Stops the stick of a toy excavator at both ends of its turn.

- Datum: the stick's pivot, at the upper end of the boom.
- It is fixed to the inner face of one boom side, a plate 13 mm wide centred on the line from the pivot back to the boom's foot.
- An M3 screw crosses that line 37 mm from the pivot. A spacer stack on the screw ends 3 mm from the boom side's face, and clamps this part.
- The stick side beside it is a bar 13 mm wide, centred on the pivot and running past it both ways. It lies 0.5 to 3.5 mm in from the boom side's face.
- Measured from the boom's line continued outwards, the stick must stop at 31.5° and at 117°.
- Load: the cylinder turns the stick inwards with up to 490 N mm; outwards it is less than half of that.
- 5,000 a year.

One piece can stop both ends, because the bar's edge sweeps past the same corner of the boom each way. I take a strip along the boom and cut away the stick's outline at 31.5° and at 117°. What remains is a blunt point, 8.9 mm from the pivot, with a flat face for each end position.

The spacer stack sets the thickness at 3 mm, so laser-cut plywood fits as it is. It overlaps the stick side by 2.5 mm.

The point touches the stick only 6 mm along from its pivot, so 490 N mm becomes 490 / 6 = 82 N. That is why the strip runs back past the screw: it gives a long glue face, and the clamped 3.3 mm hole backs up the glue.

It is 11.5 mm wide and lies flush with one edge of the boom side, which helps to place it while gluing.

CAD program (OpenSCAD, mm):

```openscad
// Stick stop. Glued inside the near boom side, flush with its back. The stick's edge meets its point at both ends of the turn.
//
// The origin is the boom's foot: x runs along the boom to the stick's pivot at x = 117, and the boom's back is at -y.

$fn = 96;

T = 3;  // birch plywood
GAP = 0.3;
CORNER = 2;
PIVOT = 3 + GAP;
STICK_TURNS = [-67, 18.5];
BAR_W = 13;
BAR_END = 6;
BOOM_L = 117;
BOOM_PIN = 80;
BOOM_ANGLE = 122.5;
STICK_L = 96;
STICK_ANGLE = 221;
STOP_W = 11.5;  // the stick's stop

// Where the stick stands on the boom at each end of its turn.
module stick_ends() {
    for (turn = STICK_TURNS)
        translate([BOOM_L, 0])
            rotate(STICK_ANGLE - BOOM_ANGLE + turn)
                square([STICK_L, BAR_W], center = true);
}

module stop() {
    linear_extrude(height = T, center = true)
        difference() {
            translate([BOOM_PIN - BAR_END, -BAR_W / 2])
                offset(r = CORNER)
                    offset(delta = -CORNER)
                        square([BOOM_L - BOOM_PIN, STOP_W]);
            translate([BOOM_PIN, 0])
                circle(d = PIVOT);
            stick_ends();
        }
}

stop();
```
